Dust-laden air in a robot vacuum cleaner has to get from the brush roller's housing to the dust bin through this part. Measure x forward from the wheel axle, y left from the middle and z up from the floor.

The housing is a cylinder of 23 mm radius about the line x 136, z 18.5. Its port spans y −32 to 32, from z 22 up and x 110 to 131. The bin's wall stands at x 57, with an opening from y 3 to 31 and z 22.7 to 40.5. A foam gasket 4 mm thick seals there and should be squeezed by about 1 mm. Two chassis bosses with screw holes stand at x 102, y ±42, with tops at z 30. Bumper arms slide beyond y ±35.7 above z 41.6, and the chassis floor is at z 13. Two screw bosses on that floor, at x 78.5, y ±5.5, reach up to z 19.8. A chassis wall stands before the bin from about x 58.2 to 60.6; its notch for the duct runs from y −3.2 to 37.2 and from z 17.5 up, and is open at the top. A blocked mouth can bring at most 11 kPa of suction. 100,000 a year.

The duct must narrow from the 64 mm port to the 28 mm bin opening and shift 17 mm to the left, without a ledge where hair could settle. Its height hardly changes, so the section falls smoothly from about 1,190 to 500 mm² and the air speeds up toward the bin.

The front end is hollowed to 23.05 mm radius and sits over the roller's housing like a saddle. The rear end has a flange at x 59.8, which leaves 2.8 mm for the 4 mm gasket. Two ears, 2 mm thick, lie on the chassis bosses, low enough to pass under the bumper's arms.

The roof is about 2.35 mm thick. Taken as a strip held at both edges, it sees 0.011 × 64² / (2 × 2.35²) = 4 MPa at full suction, which is easy for ABS.

The duct widens all the way forward, so one side core draws out of it. The outside parts at z 31, through the ears.

The part in CadQuery (millimetres):

```python
"""Funnel."""

import math
import cadquery as cq

WALL = 2.5  # of the roller's housing
CLEAR = 3.2
ROLLER_X = 136
ROLLER_Z = 18.5
TUNNEL_R = ROLLER_Z + 2
INLET_Y, INLET_Z, PORT_HALF = (3, 31), (22.7, 40.5), 32
FUNNEL_X, FUNNEL_SCREWS = 59.8, [(102, 42), (102, -42)]


def stack(points, *levels):
    """A solid through (height, inset) levels of one outline."""
    wires = []
    for z, inset in levels:
        corners = []
        for before, here, after in zip(points[-1:] + points[:-1], points, points[1:] + points[:1]):
            u = (cq.Vector(*here) - cq.Vector(*before)).normalized()
            v = (cq.Vector(*after) - cq.Vector(*here)).normalized()
            mitre = inset / (1 + u.dot(v))
            corners.append(cq.Vector(here[0] - (u.y + v.y) * mitre, here[1] + (u.x + v.x) * mitre, z))
        wires.append(cq.Wire.makePolygon(corners, close=True))
    return cq.Workplane(obj=cq.Solid.makeLoft(wires, True))


def lug(x, y):
    """Round a screw, widening towards the funnel."""
    r, r_in, y_in = 4, 6, y * 0.62
    side = math.copysign(1, y)
    t = math.asin((r_in - r) / abs(y - y_in))
    c, s = math.cos(t), side * math.sin(t)
    return (
        cq.Workplane("XY", origin=(0, 0, FUNNEL_PARTING - 1))
        .moveTo(x + r * c, y + r * s)
        .threePointArc((x, y + side * r), (x - r * c, y + r * s))
        .lineTo(x - r_in * c, y_in + r_in * s)
        .threePointArc((x, y_in - side * r_in), (x + r_in * c, y_in + r_in * s))
        .close()
        .extrude(2)
    )


def duct():
    """From the roller's housing to the bin; the core draws out forward."""
    (y0, y1), (z0, z1) = INLET_Y, INLET_Z
    sections = [
        (FUNNEL_X - 1, y0, y1, z0, z1),
        (66, y0 - 0.1, y1 + 0.1, z0 - 0.09, z1 + 0.08),
        (106, -PORT_HALF, PORT_HALF - 0.4, 22.25, 40.95),
        (150, -PORT_HALF - 0.45, PORT_HALF + 0.05, 21.85, 41.35),
    ]
    sketches = [
        cq.Sketch().rect(b - a, d - c).vertices().fillet(2).moved(cq.Location(cq.Vector((a + b) / 2, (c + d) / 2, x)))
        for x, a, b, c, d in sections
    ]
    return cq.Workplane("YZ").placeSketch(*sketches).loft(ruled=True)


FUNNEL_PARTING = 31

y0, y1 = INLET_Y
plan = [
    (FUNNEL_X, y0 - 6),
    (FUNNEL_X + 2.2, y0 - 6),
    (FUNNEL_X + 2.2, y0 - 2.3),
    (65, y0 - 2.3),
    (105, -PORT_HALF - 2.4),
    (ROLLER_X, -PORT_HALF - 2.6),
    (ROLLER_X, PORT_HALF + 2.3),
    (FUNNEL_X + 2.2, y1 + 2.3),
    (FUNNEL_X + 2.2, y1 + 6),
    (FUNNEL_X, y1 + 6),
]
funnel = stack(plan, (20, 0.12), (FUNNEL_PARTING, 0), (43.3, 0.13))
for x, y in FUNNEL_SCREWS:
    funnel = funnel.union(lug(x, y))

housing = cq.Workplane("XZ").center(ROLLER_X, ROLLER_Z).circle(TUNNEL_R + WALL + 0.05).extrude(50, both=True)
screws = cq.Workplane("XY", origin=(0, 0, 28)).pushPoints(FUNNEL_SCREWS).circle(CLEAR / 2).extrude(6)
funnel = funnel.cut(duct()).cut(housing).cut(screws)

result = funnel
```
